- A flap on the long side of a food container's cover. It hooks under the steel rim and holds the seal squeezed.
- Datum: the pivot axis; x along it from the middle, y outward, z up.
- Cover: a fixed bar of 3.4 mm diameter, 138.8 long between end lugs. Middle lugs 13.2 wide at x ±25; fins 2.2 wide at x ±19.5, down to z -6.3. The cover's edge is at y -3.8.
- Rim: 0.5 mm sheet, outer face at y -5.6, rounded lower edge at z -9.4. The container's wall is at y -11.3.
- Steady lift from the seal and the food: 40 N. A thumb pushes or pulls with up to 40 N about 20 mm below the axis.
- It must click shut, stay shut, swing up clear of the rim, and fit without tools or loose pins.
- Wet or dry, -20 to 70 °C.
- Two per container: 200,000 a year.

The rim bears 6 mm inside the pivot and 9.4 mm below it, so the seal's lift tends to swing the flap open. A flat hook would need a friction of 0.64 to hold. Four teeth therefore each have a notch for the rim, a crest about 1.5 mm high behind it and a 15 degree ramp to ride in on. Two of them sit below the middle lugs and two near the ends.

It is moulded in ABS with a 2.5 mm wall. The knuckles are U-shaped and open toward the cover. For 6 mm at each end the mouth narrows to 2.9 mm and snaps over the 3.4 mm bar; elsewhere it is 3.6 mm wide and runs freely. The bore sits 0.1 mm low, so its top rests on the bar and the play costs no squeeze. At 40 N over 110 mm of knuckle, the 1.4 mm outer wall bends at about 3 MPa.

The lower flap is dished inward as a finger grip.

The model, in FreeCAD:

```python
"""Long latch."""

from math import atan, cos, degrees, radians, sin, sqrt, tan
import FreeCAD as App
import Part
from FreeCAD import Vector

SLOPE = tan(radians(1))  # draft
SHEET = 0.5
LAND_Z = 103.5
RIM_R = 44.4
RIM_H = 4.4
RIM_EDGE = 0.2  # the rim hangs open, so that it drains and can be wiped; its edge is rounded
PIVOT_Z, PIVOT_R = 108.5, 50
WALL = 2.5
EDGE = 0.4
BAR_D = 3.4  # pivot bar between the lugs
FIN_W = 2.2
FIN_H = 6.3
PLAY = 0.4  # beside each lug and fin
KNUCKLE_D = 6.4
SEAT_D, JAW_L = 3.6, 2.2  # each knuckle is a U that opens toward the lid and runs freely on the bar
SEAT_Z = (BAR_D - SEAT_D) / 2  # a latch hangs on its bar, so the play lies below it
SNAP_L, MOUTH, MOUTH_LEAD = 6, 2.9, 15  # at both ends of a latch the U narrows and snaps over the bar
FACE_Y, CREASE_Z, WAIST, TIP = 1.8, -10, (0.1, -16), (0.3, -24)
FLAP_CORNER, FLAP_EDGE, BLEND = 7, 0.7, 0.8
GAP_Z = -3.5
HOOK_WALL, HOOK_INSET, HOOK_REACH = 1.8, 4, 1.8
TOOTH_W, CREST_H, FLANK_ANGLE, RAMP_L, RAMP_ANGLE = 14, 1.6, 37, 3.5, 15  # teeth click past centre behind the rim
PAD_Y = -3.8  # a pad as high as the crest braces each tooth's root
LONG = dict(length=138, depth=22.5, end_depth=17.5, gap_w=14, gaps=(-25, 25), fins=(-19.5, 19.5), teeth=(-56, -25, 25, 56))
HOOK_Z, RIM_Y = LAND_Z - RIM_H - PIVOT_Z, RIM_R - PIVOT_R  # the rim's lower edge and outer face, seen from a pivot


def edges_in(shape, lower, upper):
    """Edges whose centre lies in the box between two corners."""
    box = App.BoundBox(*lower, *upper)
    return [e for e in shape.Edges if box.isInside(e.CenterOfMass)]


def make_prism(points, direction):
    """A polygon, closed and extruded."""
    return Part.Face(Part.makePolygon(points + points[:1])).extrude(direction)


def make_flap(length, depth, end_depth):
    """The body of a latch: from the knuckle straight down to the crease, then dished inward as a finger grip."""
    # where the front and the drafted back run into the knuckle
    knuckle_r = KNUCKLE_D / 2
    front_z = -sqrt(knuckle_r**2 - FACE_Y**2)
    back_y = FACE_Y - WALL - CREASE_Z * SLOPE
    back_z = -(back_y * SLOPE + sqrt(knuckle_r**2 * (1 + SLOPE**2) - back_y**2)) / (1 + SLOPE**2)
    crease, waist, tip, back_tip, back_waist, back_crease, back, top, front = [
        Vector(-length, y, z)
        for y, z in (
            (FACE_Y, CREASE_Z),
            WAIST,
            TIP,
            (TIP[0] - WALL, TIP[1]),
            (WAIST[0] - WALL, WAIST[1]),
            (FACE_Y - WALL, CREASE_Z),
            (back_y + back_z * SLOPE, back_z),
            (0, knuckle_r),
            (FACE_Y, front_z),
        )
    ]
    curves = [
        Part.Arc(crease, waist, tip),
        Part.LineSegment(tip, back_tip),
        Part.Arc(back_tip, back_waist, back_crease),
        Part.LineSegment(back_crease, back),
        Part.Arc(back, top, front),
        Part.LineSegment(front, crease),
    ]
    section = Part.Face(Part.Wire([c.toShape() for c in curves])).extrude(Vector(2 * length, 0, 0))
    section = section.makeFillet(
        WALL, edges_in(section, (-1, -KNUCKLE_D, CREASE_Z - 1), (1, KNUCKLE_D, CREASE_Z + 1))
    )
    section = section.makeFillet(BLEND, edges_in(section, (-1, -KNUCKLE_D, GAP_Z), (1, KNUCKLE_D, -1)))

    left = Vector(-length / 2, KNUCKLE_D, -end_depth)
    right = Vector(length / 2, KNUCKLE_D, -end_depth)
    top_right = Vector(length / 2, KNUCKLE_D, KNUCKLE_D)
    top_left = Vector(-length / 2, KNUCKLE_D, KNUCKLE_D)
    curves = [
        Part.Arc(left, Vector(0, KNUCKLE_D, -depth), right),
        Part.LineSegment(right, top_right),
        Part.LineSegment(top_right, top_left),
        Part.LineSegment(top_left, left),
    ]
    outline = Part.Face(Part.Wire([c.toShape() for c in curves])).extrude(Vector(0, -2 * KNUCKLE_D, 0))
    outline = outline.makeFillet(FLAP_CORNER, edges_in(outline, (-length, -1, -depth), (length, 1, 0)))

    flap = section.common(outline)
    end = max(flap.Faces, key=lambda f: f.CenterOfMass.x)
    return flap.makeFillet(FLAP_EDGE, [e for e in end.Edges if e.Length > 2 * WALL])


def trapezoid(x, width, height, angle):
    """Corners of a trapezoid that stands on the x axis and narrows upward."""
    inset = height / tan(radians(angle))
    return [
        Vector(x - width / 2, 0, 0),
        Vector(x + width / 2, 0, 0),
        Vector(x + width / 2 - inset, height, 0),
        Vector(x - width / 2 + inset, height, 0),
    ]


def make_hook(length, teeth):
    """The rib that bears under the rim. Near each lug it carries a tooth: a pad at the root, a notch for the rim,
    a crest behind it and a lead-in ramp."""
    root_y = FACE_Y - WALL / 2
    rise = (root_y - RIM_Y) * SLOPE
    foot = (RIM_Y - SHEET + RIM_EDGE * (1 - tan(radians(45 - FLANK_ANGLE / 2))), HOOK_Z)
    crest = (foot[0] - CREST_H * tan(radians(FLANK_ANGLE)), foot[1] + CREST_H)
    tip = (crest[0] - RAMP_L * cos(radians(RAMP_ANGLE)), crest[1] - RAMP_L * sin(radians(RAMP_ANGLE)))
    corners = [  # across, height, fillet
        (root_y, crest[1] + rise, 0),
        (PAD_Y, crest[1], EDGE),
        (PAD_Y - EDGE, HOOK_Z + (PAD_Y - EDGE - foot[0]) * SLOPE, EDGE),
        (foot[0], foot[1], 0),
        (crest[0], crest[1], BLEND),
        (tip[0], tip[1], EDGE),
        (tip[0], HOOK_Z - HOOK_WALL + rise, HOOK_WALL - EDGE),
        (root_y, HOOK_Z - HOOK_WALL - rise, 0),
    ]
    hook = make_prism([Vector(-length / 2, y, z) for y, z, _ in corners], Vector(length, 0, 0))
    for y, z, radius in corners:
        if radius:
            corner = Vector(0, y, z)
            edge = min(hook.Edges, key=lambda e: (e.CenterOfMass - corner).Length)
            hook = hook.makeFillet(radius, [edge])

    tilt = App.Rotation(Vector(1, 0, 0), degrees(atan(SLOPE)))
    top = App.Placement(
        Vector(0, root_y, HOOK_Z + (root_y - foot[0]) * SLOPE),
        tilt.multiply(App.Rotation(Vector(0, 0, 1), 180)),
    )
    base = top.multiply(App.Placement(Vector(0, 0, -2 * HOOK_WALL), App.Rotation()))
    # between the teeth the rib is flat
    plan = make_prism(
        trapezoid(0, length - 2 * HOOK_INSET, root_y - RIM_Y + HOOK_REACH, 80), Vector(0, 0, 2 * HOOK_WALL)
    )
    for x in teeth:
        tooth = make_prism(trapezoid(x, TOOTH_W, root_y - tip[0] + EDGE, 87), Vector(0, 0, 4 * HOOK_WALL))
        plan = plan.fuse(tooth)
    plan = plan.removeSplitter()
    plan.Placement = base
    return hook.common(plan).removeSplitter()


def make_window(x, z, width, height):
    """A cutter with rounded corners that runs through the latch from front to back; z is its lower edge."""
    box = Part.makeBox(width, 2 * KNUCKLE_D, height, Vector(x - width / 2, -KNUCKLE_D, z))
    return box.makeFillet(BLEND, [e for e in box.Edges if abs(e.CenterOfMass.y) < 1])


def make_latch(length, depth, end_depth, gap_w, gaps, fins, teeth):
    hook_x = length / 2 - HOOK_INSET
    latch = make_flap(length, depth, end_depth).fuse(make_hook(length, teeth))
    roots = [
        e
        for e in edges_in(
            latch, (-hook_x, FACE_Y - 2 * WALL, HOOK_Z - WALL), (hook_x, 0, HOOK_Z + WALL)
        )
        if isinstance(e.Curve, Part.Line) and abs(e.Curve.Direction.x) > 0.9999
    ]
    latch = latch.makeFillet(BLEND, roots)

    # bore, snap mouth and its lead-in
    lead_y = (BAR_D - MOUTH) / 2 / tan(radians(MOUTH_LEAD)) - JAW_L
    neck_y = -sqrt(SEAT_D**2 - MOUTH**2) / 2
    mouth = [
        Vector(-length, y, SEAT_Z + z)
        for y, z in (
            (neck_y, MOUTH / 2),
            (lead_y, MOUTH / 2),
            (-JAW_L, BAR_D / 2),
            (-JAW_L, KNUCKLE_D / 2),
            (-JAW_L - KNUCKLE_D, KNUCKLE_D / 2),
            (-JAW_L - KNUCKLE_D, -KNUCKLE_D / 2),
            (-JAW_L, -KNUCKLE_D / 2),
            (-JAW_L, -BAR_D / 2),
            (lead_y, -MOUTH / 2),
            (neck_y, -MOUTH / 2),
        )
    ]
    bore = Part.Arc(mouth[-1], Vector(-length, SEAT_D / 2, SEAT_Z), mouth[0]).toShape()
    snap = Part.Wire(Part.makePolygon(mouth).Edges + [bore])
    latch = latch.cut(Part.Face(snap).extrude(Vector(2 * length, 0, 0)))

    # between the two snaps the U is open to its full width
    slot = Part.makeBox(
        length - 2 * SNAP_L,
        KNUCKLE_D,
        SEAT_D,
        Vector(SNAP_L - length / 2, -KNUCKLE_D, SEAT_Z - SEAT_D / 2),
    )
    latch = latch.cut(slot)

    # gaps for the lugs, slots for their fins
    lug_gaps = [make_window(x, GAP_Z, gap_w, 2 * KNUCKLE_D) for x in gaps]
    fin_slots = [make_window(x, -FIN_H - 2 * PLAY, FIN_W + 2 * PLAY, FIN_H + 2 * PLAY) for x in fins]
    windows = lug_gaps + fin_slots
    return latch.cut(windows[0].multiFuse(windows[1:]).removeSplitter())


result = make_latch(**LONG)
Part.show(result)
```
